Design the moving front wall of a round cleaning robot (1.75 kg, 0.23 m/s). It slides 4 mm rearward when it touches something. Datum: body axis and floor, nose toward -x.

- Fixed wall behind it: radius 137, up to z 64. A ledge at z 23.8 reaches radius 138.5 and can carry it.
- Openings let through what moves with the bumper. In the ledge: 13 x 9 at each screw of the strip, reaching 7.3 behind it. In the wall: y ±18.5 up to z 58.5 at the nose; 12 wide up to z 35.5 at the springs; 6 wide up to z 36 at the levers; x -75 to -61 up to z 32.5 at the outer screws.
- The body's side wall, which it continues, starts at x -23: radius 145 at z 21.5, 143.8 at z 66.5.
- The fixed top panel has radius 129.5; a ring under the front edge reaches z 65.5.
- Two springs, outside 6, wire 0.4, lie along x at y ±33, z 30. They are 15 long at rest, with front ends at x -137.6, and must go in with this part.
- Two switch levers wait at x -73.1, y ±100, z 29 to 33.
- A retaining strip is screwed on from below at z 21.5, radius 140.2, at 120, 180 and 240 degrees, with 2.2 mm tapping screws.
- An infrared pane, oval 32 x 10, sits at the nose, z 50.

Yearly need: 100,000.

The bumper must look like the body's wall, yet carry everything that slides with it. One ABS injection moulding can do both, with a 2 mm wall.

It ends at x -27.3, which leaves more than 4 mm to the fixed side wall. There the wall still leans about 11 degrees to the x axis, so the part draws off forward; only the lower edge with its screw holes and pockets needs a slide. The top turns inward over the ring to radius 134.5. Pushed in, it stays 1 mm short of the panel.

Each spring sits on a hollow peg whose 5.4 mm root opens the 5.2 mm end coil slightly, so the spring can't drop off during fitting. The peg is 10 long and the squeezed spring 11, so the peg never bottoms. Two long ribs reach back to the switch levers; with two short ones at the nose they ride on the ledge. Three bosses take the strip's screws. The flanks carry shallow oval fields, 0.5 deep.

The face must match the body, so what stands behind it must be thin. Long ribs of 2.3 mm and short ones of 1.5 on the 2 mm wall would leave sink marks outside. All four are therefore 1.2 there, with 0.3 degrees of draft a side, which leaves 0.9 at the levers. Solid bosses, over 4.5 thick at the wall, and solid feet under the pegs, 7 across, would sink too. Each boss therefore has a pocket between the 1.4 mm wall of its screw hole and the outer wall, at least 1 mm deep, with a 1.2 web on either side and a roof about as thick; the slide at the lower edge forms it. Behind the pocket the outer wall is 1.35. At the two outer screws one web runs straight out to the wall, so that the pocket reaches the place where boss and outer wall are closest. Each peg's core is 3 wide at the outer wall and runs right up to it, which leaves the peg 1.2 thick at its root and 0.7 near its tip, and four ribs of 1.2 are the spring's seat. The first mouldings must still be checked for sink marks there.

The part in build123d (millimetres):

```python
"""Bumper."""

from functools import cache
from math import acos, atan2, cos, degrees, hypot, radians, sin, tan
from build123d import *

WALL = 2.0
DRAFT = 1.0
RIB_DRAFT = 0.6
WEB, WEB_DRAFT = 1.2, 0.3  # ribs and webs on the visible wall: thicker ones would leave sink marks
BODY_R, SKIRT_Z = 145.0, 21.5
SHOULDER_R, SHOULDER_Z = 143.8, 66.5
TOP_Z = 70.0
LEDGE_Z = 23.8
FIELD_Z, FIELD_H, FIELD_DEPTH = 46.5, 15.0, 0.5  # polished oval fields
FLANK_FIELD_W = 52.0
FLANK_FIELD_ANGLE = 121.0
SMALL_BOSS = 4.5
SMALL_PILOT = 1.75
BUMPER_END_X = -27.3
LIP_R, LIP_Z, BUMPER_SHOULDER_Z = 134.5, 68.7, 65.8
BUMPER_SCREWS = [(140.2 * cos(radians(a)), 140.2 * sin(radians(a))) for a in (120, 180, 240)]
BUFFER_X, BUFFER_Y, BUFFER_Z, BUFFER_L = -137.6, 33.0, 30.0, 15.0  # springs
BUMPER_SPRING = {"wire": 0.4, "outer": 6.0, "active_coils": 10, "free_length": 22.0, "fitted_length": BUFFER_L}
BUFFER_PEG_L, SPRING_GRIP = 10.0, 0.2  # the end coil of each spring opens this much on the root of its peg
FEELER_Z = 28.0
STRIKER_X = -73.1
STRIKER_Y = 100.0
EYE_Z = 50.0
EYE_H = 10.0
EYE_W = 32.0
MOUND_Z = 86.5
FAR = 200.0
CUT = Mode.SUBTRACT


def polar(r, angle, centre=(0, 0)):
    return centre[0] + r * cos(radians(angle)), centre[1] + r * sin(radians(angle))


def facing_up(edges):
    face = Face(Wire(edges))
    return face if face.normal_at().Z > 0 else -face


def outline(*corners):
    """A face through corners (x, y), or (x, y, radius) where they are rounded."""
    points, turns, edges = [Vector(c[0], c[1]) for c in corners], [], []
    for k, corner in enumerate(corners):
        p, r = points[k], corner[2] if len(corner) > 2 else 0
        u, v = (points[k - 1] - p).normalized(), (points[(k + 1) % len(points)] - p).normalized()
        half = radians(u.get_angle(v)) / 2
        turns.append((p + u * (r / tan(half)), p + (u + v).normalized() * (r / sin(half) - r), p + v * (r / tan(half))) if r else (p,))
    for k, turn in enumerate(turns):
        if (turn[0] - turns[k - 1][-1]).length > 1e-6:
            edges.append(Edge.make_line(turns[k - 1][-1], turn[0]))
        if len(turn) == 3:
            edges.append(Edge.make_three_point_arc(*turn))
    return facing_up(edges)


def panel(x0, x1, y0, y1, r=0):
    return outline((x0, y0, r), (x1, y0, r), (x1, y1, r), (x0, y1, r))


def centred(length, width, r=0, at=(0, 0)):
    return panel(at[0] - length / 2, at[0] + length / 2, at[1] - width / 2, at[1] + width / 2, r)


def oval(length, width, at=(0, 0)):
    return centred(length, width, width / 2, at)


def hull(*circles):
    """A belt round circles (x, y, radius), given anticlockwise."""
    pairs = list(zip(circles, circles[1:] + circles[:1]))
    normals = [degrees(atan2(b[1] - a[1], b[0] - a[0]) - acos((a[2] - b[2]) / hypot(b[0] - a[0], b[1] - a[1]))) for a, b in pairs]
    edges = []
    for k, (a, b) in enumerate(pairs):
        sweep = (normals[k] - normals[k - 1]) % 360
        edges.append(Edge.make_three_point_arc(*[polar(a[2], normals[k - 1] + sweep * f, a) for f in (0, 0.5, 1)]))
        edges.append(Edge.make_line(polar(a[2], normals[k], a), polar(b[2], normals[k], b)))
    return facing_up(edges)


def drafted(sketch, z0, z1, angle=DRAFT):
    """The sketch extruded from z0 to z1, its walls leaning in toward z1."""
    way = 1 if z1 > z0 else -1
    solid = Solid.extrude(sketch.face().translate((0, 0, z0)), (0, 0, z1 - z0))
    walls = [f for f in solid.faces() if abs(f.normal_at().Z) < 0.5]
    return solid.draft(walls, Plane((0, 0, z0), z_dir=(0, 0, way)), angle) if angle else solid


def straight(sketch, z0, z1):
    return drafted(sketch, z0, z1, 0)


def turned(*profile, at=(0, 0)):
    """A profile of (r, z) corners revolved about an upright axis."""
    return Solid.revolve(Plane.XZ * outline(*profile), 360, Axis.Z).moved(Location((*at, 0)))


def post(d, root, tip, at=(0, 0), angle=RIB_DRAFT, lead=0):
    """A boss, peg or core pin: d across at its tip and thicker toward its root; lead chamfers the tip."""
    back = tip + (lead if root > tip else -lead)
    end = [(d / 2, back), (d / 2 - lead, tip)] if lead else [(d / 2, tip)]
    return turned((0, root), (d / 2 + abs(tip - root) * tan(radians(angle)), root), *end, (0, tip), at=at)


def pilot(d, mouth, end, at=(0, 0), lead=0.3, angle=RIB_DRAFT):
    """A cored hole with a lead-in at its mouth."""
    way, narrow = 1 if end > mouth else -1, (abs(end - mouth) - lead) * tan(radians(angle))
    return turned((0, mouth), (d / 2 + lead, mouth), (d / 2, mouth + way * lead), (d / 2 - narrow, end), (0, end), at=at)


def spring_peg(sizes, root, tip, at, wall=1.6, foot=0, angle=RIB_DRAFT):
    """A hollow peg whose root grips the end coil of a spring, and its core. Both run on below the root by foot."""
    r, way = sizes["outer"] / 2 - sizes["wire"] + SPRING_GRIP / 2, 1 if tip > root else -1
    low = root - way * (foot or 1)
    return turned((0, low), (r, low), (r, root + way * 1.5), (r - 0.25, root + way * 2.5), (r - 0.4, tip - way * 0.6), (r - 0.8, tip), (0, tip), at=at), post(2 * (r - wall), tip, root - way * foot, at, angle)


def both(*shapes):
    """The shapes and their mirror images on the left side."""
    return [*shapes, *[s.mirror(Plane.XZ) for s in shapes]]


def radial(angle):
    """Sketch plane that looks at the body from outside: x along the wall, y up, z the radius."""
    return Plane((0, 0, 0), x_dir=(*polar(1, angle + 90), 0), z_dir=(*polar(1, angle), 0))


REAR = radial(0)
FRONT = radial(180)


def wall_r(z):
    """Radius of the body's side wall at height z."""
    return BODY_R + (SHOULDER_R - BODY_R) * (z - SKIRT_Z) / (SHOULDER_Z - SKIRT_Z)


def wall_layer(inner, outer):
    """What lies between two offsets of the side wall."""
    return turned((wall_r(0) + inner, 0), (wall_r(0) + outer, 0), (wall_r(MOUND_Z) + outer, MOUND_Z), (wall_r(MOUND_Z) + inner, MOUND_Z))


def ahead(x, z0, z1, angle=DRAFT):
    return drafted(panel(-FAR, x, -FAR, FAR), z0, z1, angle)


def eye_outline(width, grow=0):
    return oval(width + 2 * grow, EYE_H + 2 * grow, (0, EYE_Z))


def flank_field():
    """The oval field on the bumper's right flank. Its front end runs out along the way that the mould opens."""
    r = FIELD_H / 2
    angle = FLANK_FIELD_ANGLE + degrees((FLANK_FIELD_W / 2 - r) / BODY_R)
    y = polar(wall_r(FIELD_Z), angle)[1]
    with BuildSketch() as front:
        with Locations((y, FIELD_Z)):
            Ellipse(-r * cos(radians(angle)), r)
            Rectangle(12, FIELD_H, align=(Align.MIN, Align.CENTER))
    rear = outline((-FLANK_FIELD_W / 2, FIELD_Z - r, r), (5, FIELD_Z - r), (5, FIELD_Z + r), (-FLANK_FIELD_W / 2, FIELD_Z + r, r))
    return (radial(FLANK_FIELD_ANGLE) * straight(rear, BODY_R - 6, BODY_R + 3) + REAR * straight(front.sketch, -110, -60)) & wall_layer(-FIELD_DEPTH, 2)


def boss_plan(x, y, inset=0):
    """Plan of a boss for the strip, which runs forward and straight out to the wall; inset by its webs, that of its pocket."""
    r = SMALL_BOSS / 2 - inset
    forward, outward = (x - 13, y, r + 0.3), (1.07 * x, 1.07 * y, r)
    if abs(y) < 1:  # at the nose both ways are one
        return hull((x, y, r), forward)
    return hull((x, y, r), outward, forward) if y > 0 else hull((x, y, r), forward, outward)


@cache
def make_bumper():
    shoe = LEDGE_Z + 0.1
    peg, core = spring_peg(BUMPER_SPRING, BUFFER_X, BUFFER_X + BUFFER_PEG_L, (BUFFER_Y, BUFFER_Z), WEB, 3, WEB_DRAFT)
    with BuildPart() as bumper:
        add(turned((LIP_R, LIP_Z, 0.4), (SHOULDER_R, BUMPER_SHOULDER_Z, 1), (BODY_R, SKIRT_Z), (BODY_R - WALL, SKIRT_Z), (SHOULDER_R - WALL, BUMPER_SHOULDER_Z - 1.1), (LIP_R, LIP_Z - 1.7)) & ahead(BUMPER_END_X, 0, TOP_Z, 0))
        add(both(flank_field()), mode=CUT)
        # Bosses for the strip, shoes that ride on the chassis, strikers, and spring pegs among the four ribs of their seats
        inside = wall_layer(-FAR / 2, -1)
        add([straight(boss_plan(x, y), SKIRT_Z, SKIRT_Z + 7) & inside & REAR * drafted(centred(20, 27, 0, (y, SKIRT_Z - 6.5)), x - 13, x + 4, 2) for x, y in BUMPER_SCREWS])
        add(both(REAR * drafted(panel(15 - WEB / 2, 15 + WEB / 2, shoe - 0.1, shoe + 5), -BODY_R, -134, WEB_DRAFT) & inside,
                 REAR * drafted(panel(STRIKER_Y - WEB / 2, STRIKER_Y + WEB / 2, shoe - 0.1, FEELER_Z + 6), -106, STRIKER_X, WEB_DRAFT) & inside,
                 *[REAR * drafted(centred(*size, 0, (BUFFER_Y, BUFFER_Z)), BUFFER_X - 3, BUFFER_X, WEB_DRAFT) & inside for size in ((7, WEB), (WEB, 7))],
                 REAR * peg & inside))
        add([FRONT * straight(eye_outline(EYE_W), BODY_R - 6, BODY_R + 1), *both(REAR * core & wall_layer(-FAR / 2, -WALL)), *[pilot(SMALL_PILOT, SKIRT_Z, SKIRT_Z + 5.3, at) for at in BUMPER_SCREWS]], mode=CUT)
        # Pockets between the screw holes and the outer wall, of which they leave 1.35
        add([(drafted(boss_plan(x, y, WEB), SKIRT_Z, SKIRT_Z + 5.5, WEB_DRAFT) & wall_layer(-FAR / 2, -1.35)) - post(SMALL_BOSS, SKIRT_Z + 6, SKIRT_Z - 1, (x, y), WEB_DRAFT) for x, y in BUMPER_SCREWS], mode=CUT)
    return bumper.part


result = make_bumper()
```
